The cutting depth of a saw cart is set by swinging its front wheel up or down beside a fixed steel plate. This part carries the wheel. Positions are in side view from its pivot, at the shallowest setting.

- Pivot: a bush of 15.9 mm diameter, bolted to the plate.
- Wheel: 234 mm forward, 24 mm down. Its stub axle has a 16 mm spigot and a 25 mm shoulder, and is to be welded on. The wheel's middle is about 55 mm from the plate's face.
- Clamp: an M10 stud comes through a curved slot in the plate, 153 mm from the pivot and 17 degrees above the forward line. It reaches 11 mm past the plate's face and must pull the part flat against it.
- Scale: notches on the plate's rim at 181 mm radius need a pointer, read from the plate's side at 12 degrees above the forward line.
- Load: up to 490 N on the wheel.
- Slurry, rain. 2,000 a year.

Clamping needs a flat face against the plate, and every interface lies in that face's plane, so the arm is a flat profile: 10 mm S235, laser cut and powder coated. The pivot is reamed to 16 mm and the clamp hole tapped M10 in one jig. The thickness gives the stud a full diameter of thread, so no nut is needed on the wheel's side.

The wheel stands about 50 mm off the arm's middle, so 490 N twists it with 25 Nm. Ahead of the pivot's hole the arm is at least 40 mm wide, so that is about 22 MPa of shear.

The outline is an eye of 19 mm radius at the pivot, one of 30 mm at the axle, and a broad web between them that takes in the clamp. The axle's hole is 16.3 mm, so the spigot drops in for welding.

The pointer costs nothing extra: a triangular window, cut with the outline, has its tip at the scale's rim. There is also a 5 mm hole below the clamp.

The part in FreeCAD (millimetres):

```python
"""Swing arm, in side view at the shallowest setting: forward is -X and up is +Y.

The origin is on the ground below the cart's rear axle, not at the pivot. The face at z = PLATE_T lies against the fixed plate.
"""

from math import cos, radians, sin
import FreeCAD as App
import Part
from FreeCAD import Vector

WHEEL_D = 200
FRONT_AXLE = (-477, WHEEL_D / 2)
STUB_SPIGOT_D = 16
PLATE_T, PIVOT, PIVOT_D = 10, (-243, 124), 16
SLOT_R = 153
SLOT_FROM = 163
CLAMP_D = 10
SCALE_R = 181
POINTER_AT = 168
ARM_HOLE = (-391, 106, 5)


def polar(r, angle, about=(0, 0)):
    return about[0] + r * cos(radians(angle)), about[1] + r * sin(radians(angle))


CLAMP = polar(SLOT_R, SLOT_FROM, PIVOT)


def outline(corners):
    """A plate with a polygon of (x, y, radius) corners, anticlockwise."""
    points = [Vector(c[0], c[1], 0) for c in corners]
    plate = Part.Face(Part.makePolygon(points + points[:1])).extrude(Vector(0, 0, PLATE_T))
    for corner in corners:
        if corner[2:]:
            x, y, r = corner
            middle = Vector(x, y, PLATE_T / 2)
            edge = min(plate.Edges, key=lambda e: e.CenterOfMass.distanceToPoint(middle))
            plate = plate.makeFillet(r, [edge])
    return plate


def disc(centre, d):
    return Part.makeCylinder(d / 2, PLATE_T, Vector(*centre, 0))


arm = outline([polar(30, -80, FRONT_AXLE), (-300, 106, 100), polar(19, -90, PIVOT), polar(19, 70, PIVOT), (-380, 188, 30), (-424, 189, 10), polar(30, 138, FRONT_AXLE)])
arm = arm.multiFuse([disc(FRONT_AXLE, 2 * 30), disc(PIVOT, 2 * 19)]).removeSplitter()

for centre, d in (
    (FRONT_AXLE, STUB_SPIGOT_D + 0.3),
    (PIVOT, PIVOT_D),
    (CLAMP, CLAMP_D),
    (ARM_HOLE[:2], ARM_HOLE[2]),
):
    arm = arm.cut(disc(centre, d))

pointer_centre = polar(SCALE_R + 8, POINTER_AT, PIVOT)
pointer = outline([(*polar(8.5, POINTER_AT + 180 + turn, pointer_centre), 1) for turn in (0, 120, 240)])

result = arm.cut(pointer)
Part.show(result)
```
